A laser cutter's glass tube (axis y 625, z 927.5) needs its own bay above the work bay (x 60 to 865) and the electrical bay (x over 865). This part closes that bay in front and below. Millimetres from the cabinet's left side, front and the floor; 400 a year.

- Meets side walls at x 1.2 and 1058.8, rear wall at y 698.8, roof at z 1058.8.
- From x 50 to 1010 the rear wall ends at z 853, under a hinged cover that shuts 3 mm above it. Behind the electrical bay this wall has mains sockets and a hatch.
- The gantry reaches y 553.
- Beam passes at x 62, z 927.5.
- Supports stand at z 853: M4 threads at x 404/984, y 605/645.
- Screws pass into parts below at (82.5, 621.5), (65.5, 604.5), (95, 590), (160, 625), (760, 625).
- 18 mm grommets: (15, 582), (15, 620), (44, 680). M12 glands: (900, 590), (1035, 668).
- Latch bolts, 12 x 5: x 230/830, y 689.5.
- Front: lamp, M4 threads, x 205.5/719.5, z 1015; earth studs, x 200/700, z 1038, the second pointing back into the tube bay.
- Leaked water must stay out of the electrics.

The bay needs a wall and a floor, and water must not get between them. One 1.2 mm DC01 sheet, laser-cut and folded, makes both, so the long corner over the electrics is a bend and not a seam. Only the edges need welding. They are sealed, and so are the two support screws at x 984: their nuts are open through the shelf over the electrics, so these screws go in with thread sealant.

The wall stands at y 562, 9 mm behind the gantry's reach. At the top a 25 mm flange turns forward under the roof and gives the weld a flat lap. The shelf's upper face is at z 853.

Two 10 mm drains at x 300 and 700 lie over the work bay, so that a leak can leave there. Alone they aren't enough: the shelf is level, and the 3 mm under the cover leave no room for a folded lip at the back. A leak at the right support is 75 mm from the open rear edge but 288 mm from the nearest drain, so it would run over the edge and down the rear wall to the mains sockets. A strip of closed-cell rubber, 4 mm wide and 5 mm high, therefore stops it. It is glued to the painted shelf at y 677 to 681, from x 710 to the right side wall, where sealant closes its end. Water runs along it to the drain at x 700, and any that gets round its left end leaves 155 mm short of the electrical bay. On the rear edge itself the latch bolt at x 830 would tear the strip as the cover shuts; here it lies 6 mm in front of the bolts, and 1 mm in front of the cover's rim.

Sheet this thin holds no useful thread. The support and lamp screws get 5.4 mm holes for press-in M4 nuts. The five screws that go on into parts below get 6.6 mm holes, which leave room to line up. The beam has a 25 mm hole, and the latch bolts have 16 x 6 mm slots.

The model, in build123d:

```python
"""Bulkhead. Front wall and shelf of the tube bay. Over the electrical bay its seams are sealed. A glued rubber strip, not drawn here, keeps a leak there off the shelf's rear edge and leads it to the drain over the work bay."""

from build123d import *

SHEET = 1.2
CLEAR = {3: 3.4, 4: 4.5, 5: 5.5, 6: 6.6, 8: 9}
CLINCH_HOLE = {3: 4.2, 4: 5.4, 5: 6.4}
WIDTH, DEPTH = 1060, 700
TOP = 1060
BAY_LEFT, BAY_RIGHT = 60, 865
BAY_MID = (BAY_LEFT + BAY_RIGHT) / 2
BULKHEAD_Y, BULKHEAD_FLANGE, SHELF = 562, 25, 853
BOLT_SLOT = (16, 6)
BOLT_DEPTH = 10.5
COVER_LATCH_SPAN = 600
GROMMET_HOLE, UNION_HOLE = 18, 12.5
SHELF_PORTS = {"water in": (15, 582), "water out": (15, 620), "cover": (44, 680)}
SHELF_GLANDS = {"Cathode gland": (900, 590), "Anode gland": (1035, 668)}
SHELF_DRAINS, DRAIN = [(300, 675), (700, 675)], 10
LAMP_LENGTH = 500
LAMP_Z = 1015
BULKHEAD_STUDS = [(200, 1038), (700, 1038)]
BEAM_Z, BEAM_X, TUBE_Y = 927.5, 62, 625
SADDLE_X = (380, 960)
SADDLE_THICK = 12
SADDLE_FOOT_SCREWS = 40
STAND_SCREWS = [(-12, -17), (12, -17)]
SHELF_TIES = [(95, 590), (160, 625), (760, 625)]
CUT = Mode.SUBTRACT


def pair(span, mid=0):
    return [mid - span / 2, mid + span / 2]


def grid(us, vs):
    return [(u, v) for u in us for v in vs]


def outline(points):
    """A polygon; a third number rounds that corner."""
    turning = sum(a[0] * b[1] - b[0] * a[1] for a, b in zip(points, [*points[1:], points[0]]))
    with BuildSketch() as sketch:
        Polygon(*[p[:2] for p in (points if turning > 0 else points[::-1])], align=None)
        for u, v, radius in (p for p in points if len(p) == 3):
            fillet(sketch.vertices().sort_by_distance((u, v, 0))[0], radius)
    return sketch.sketch


def circles(points, d):
    with BuildSketch() as sketch:
        with Locations(*points):
            Circle(d / 2)
    return sketch.sketch


def rectangles(points, width, height, radius=0):
    with BuildSketch() as sketch:
        with Locations(*points):
            RectangleRounded(width, height, radius) if radius else Rectangle(width, height)
    return sketch.sketch


def shifted(points, distance):
    """The line through the points, moved to its left."""
    ways = [(Vector(b[:2]) - Vector(a[:2])).normalized() for a, b in zip(points, points[1:])]
    moved = []
    for p, a, b in zip(points, [ways[0], *ways], [*ways, ways[-1]]):
        mitre = (a + b) * (distance / (1 + a.dot(b)))
        moved.append((p[0] - mitre.Y, p[1] + mitre.X))
    return moved


def folded(points, thick=SHEET):
    """The section of a bent sheet that lies to the left of the points. The inside radius is one thickness, or a point's third number."""
    other = shifted(points, thick)
    near, far = [points[0]], [other[0]]
    for a, p, b, q in zip(points, points[1:], points[2:], other[1:]):
        radius = p[2] if len(p) == 3 else thick
        left = (p[0] - a[0]) * (b[1] - p[1]) > (p[1] - a[1]) * (b[0] - p[0])
        near.append((*p[:2], radius + thick * left))
        far.append((*q, radius + thick * (not left)))
    return outline([*near, points[-1], other[-1], *far[::-1]])


def pad(axis, sketch, start, end, mode=Mode.ADD):
    """Extrudes a sketch between two stations of an axis. The sketch is in y, z for "x"; x, z for "y"; x, y for "z"."""
    plane, way = {"x": (Plane.YZ, Vector(1, 0, 0)), "y": (Plane.XZ, Vector(0, 1, 0)), "z": (Plane.XY, Vector(0, 0, 1))}[axis]
    extrude(Pos(way * min(start, end)) * (plane * sketch), abs(end - start), dir=way, mode=mode)


def pocket(axis, sketch, start, end):
    pad(axis, sketch, start, end, CUT)


def drill(axis, points, d, start, end):
    pocket(axis, circles(points, d), start, end)


def on_plan(place, points):
    """Where points of a place lie in the machine's x and y."""
    return [tuple((place * Pos(*p)).position)[:2] for p in points]


def upright(origin, out):
    """A place whose z points out, level, and whose y points up."""
    return Location(Plane(origin, Vector(0, 0, 1).cross(Vector(out)), out))


FIRST_MIRROR = upright((BEAM_X, TUBE_Y, BEAM_Z), (-1, 1, 0))


def stand_holes(mirror_place):
    return on_plan(mirror_place, [(x, 0, z) for x, z in STAND_SCREWS])


SADDLE_FOOT_OFF = SADDLE_THICK / 2 + 18
SHELF_NUTS = grid([x + SADDLE_FOOT_OFF for x in SADDLE_X], pair(SADDLE_FOOT_SCREWS, TUBE_Y))
LAMP_HOLES = grid(pair(LAMP_LENGTH + 14, BAY_MID), [LAMP_Z])

with BuildPart() as part:
    pad("x", folded([(BULKHEAD_Y - BULKHEAD_FLANGE, TOP - 2 * SHEET), (BULKHEAD_Y, TOP - 2 * SHEET), (BULKHEAD_Y, SHELF - SHEET),
                     (DEPTH - SHEET, SHELF - SHEET)]), SHEET, WIDTH - SHEET)
    drill("y", [(BEAM_X, BEAM_Z)], 25, BULKHEAD_Y, BULKHEAD_Y + SHEET)
    drill("y", LAMP_HOLES, CLINCH_HOLE[4], BULKHEAD_Y, BULKHEAD_Y + SHEET)
    drill("y", BULKHEAD_STUDS, 4, BULKHEAD_Y, BULKHEAD_Y + SHEET)
    drill("z", SHELF_NUTS, CLINCH_HOLE[4], SHELF - SHEET, SHELF)
    drill("z", SHELF_PORTS.values(), GROMMET_HOLE, SHELF - SHEET, SHELF)
    drill("z", SHELF_GLANDS.values(), UNION_HOLE, SHELF - SHEET, SHELF)
    drill("z", SHELF_DRAINS, DRAIN, SHELF - SHEET, SHELF)
    drill("z", stand_holes(FIRST_MIRROR) + SHELF_TIES, CLEAR[6], SHELF - SHEET, SHELF)
    pocket("z", rectangles(grid(pair(COVER_LATCH_SPAN, WIDTH / 2), [DEPTH - BOLT_DEPTH]), *BOLT_SLOT), SHELF - SHEET, SHELF)

result = part.part
```
